So that outside switches can see where a small actuator's shaft stands, this piece carries two disc magnets, 5 mm across and 5 long, round with it, 1,000 sets a year. It sits on a shaft of 8.01 mm with flats 6.51 apart, filling the 8.4 mm between a stop lever and a 9.2 mm shoulder, and is clamped there with 3.1 kN. The magnets lie at 12.8 mm radius, 60° either side of the lever, which points along the flats; their poles face along their path and they fill the last 5 mm before the shoulder. Arms may sweep a radius of 15.8 there, but nearer the lever a 13.2 mm hole surrounds the piece.

The magnets' field must reach the switches undisturbed, which rules out ordinary steel. The clamp asks for a strong aluminium: 3.1 kN on the 20 mm² that bear on the shoulder is about 153 MPa, so I use 7075, which takes this with a margin of about three.

An 11 mm hub runs the full 8.4 and passes through the 13.2 hole. The two arms stand only at its shoulder end, 5 thick and 7 wide, reach 14 mm from the axis and are blended into the hub by 3 mm.

Each arm ends in an open fork 5.1 wide, into which the magnet is glued. It rests on a land at 10.3 mm radius, which sets its place. Two 2 mm reliefs clear the fork's corners, so an ordinary cutter can make it.

The piece is turned as a disc with a hub, the mill leaves the arms, and the hole is broached with 0.04 of play so that it slides on by hand.

The model, in CadQuery:

```python
"""Magnet carrier. z runs from the stop lever, at 0, to the shaft's shoulder at the rear; the lever points to -y."""

import cadquery as cq

STOP_L = 20
TRACK_AT = 15.6
CATCH_T = 2.5
CATCH_AT = TRACK_AT - CATCH_T / 2
STEM_D = 8
FLATS = 6.5
CARRIER_PLAY = 0.05
MAGNET_D, MAGNET_L, MAGNET_R, MAGNET_PLAY, MAGNET_ANGLE = 5, 5, 12.8, 0.1, 60  # the angle from the stop lever
ARM_W, ARM_L, ARM_RELIEF_D, CARRIER_HUB_D, CARRIER_BLEND_R, CARRIER_GAP = 7, 14, 2, 11, 3, 0.25
CARRIER_AT, SHOULDER_AT = CATCH_AT + CATCH_T, STOP_L + CARRIER_GAP + MAGNET_D
CARRIER_L = SHOULDER_AT - CARRIER_AT


def rear_face(z):
    """A face at z that looks to the rear."""
    return cq.Workplane("XY", origin=(0, 0, z))


def double_d(play=0):
    """The hole that takes the shaft's two flats."""
    return cq.Sketch().circle((STEM_D + play) / 2).rect(FLATS + play, 2 * STEM_D, mode="i")


def along_arms(shape):
    """The shape on each arm of the magnet carrier, with its x pointing outward."""
    first, second = (
        shape.rotate((0, 0, 0), (0, 0, 1), angle) for angle in (-90 - MAGNET_ANGLE, -90 + MAGNET_ANGLE)
    )
    return first.union(second)


def carrier_arms():
    arm = rear_face(CARRIER_L).moveTo(ARM_L / 2, 0).rect(ARM_L, ARM_W).extrude(-MAGNET_D)
    hub_r = CARRIER_HUB_D / 2
    return (
        rear_face(CARRIER_L)
        .circle(hub_r)
        .extrude(-MAGNET_D)
        .union(along_arms(arm))
        .edges("|Z")
        .edges(cq.selectors.BoxSelector((-hub_r, -hub_r, 0), (hub_r, hub_r, CARRIER_L)))
        .fillet(CARRIER_BLEND_R)
    )


fork = MAGNET_L + MAGNET_PLAY
land_at = MAGNET_R - MAGNET_D / 2
relief_r = ARM_RELIEF_D / 2

# a fork in each arm; the magnet rests on the land between its two corner reliefs
fork_cut = (
    rear_face(CARRIER_L)
    .moveTo(land_at + MAGNET_D, -fork / 2)
    .lineTo(land_at, -fork / 2)
    .threePointArc((land_at - relief_r, -fork / 2 + relief_r), (land_at, -fork / 2 + ARM_RELIEF_D))
    .lineTo(land_at, fork / 2 - ARM_RELIEF_D)
    .threePointArc((land_at - relief_r, fork / 2 - relief_r), (land_at, fork / 2))
    .lineTo(land_at + MAGNET_D, fork / 2)
    .close()
    .extrude(-MAGNET_D)
)

carrier = (
    cq.Workplane("XY")
    .circle(CARRIER_HUB_D / 2)
    .extrude(CARRIER_L)
    .union(carrier_arms())
    .cut(along_arms(fork_cut))
    .cut(cq.Workplane("XY").placeSketch(double_d(CARRIER_PLAY)).extrude(CARRIER_L))
)

result = carrier
```
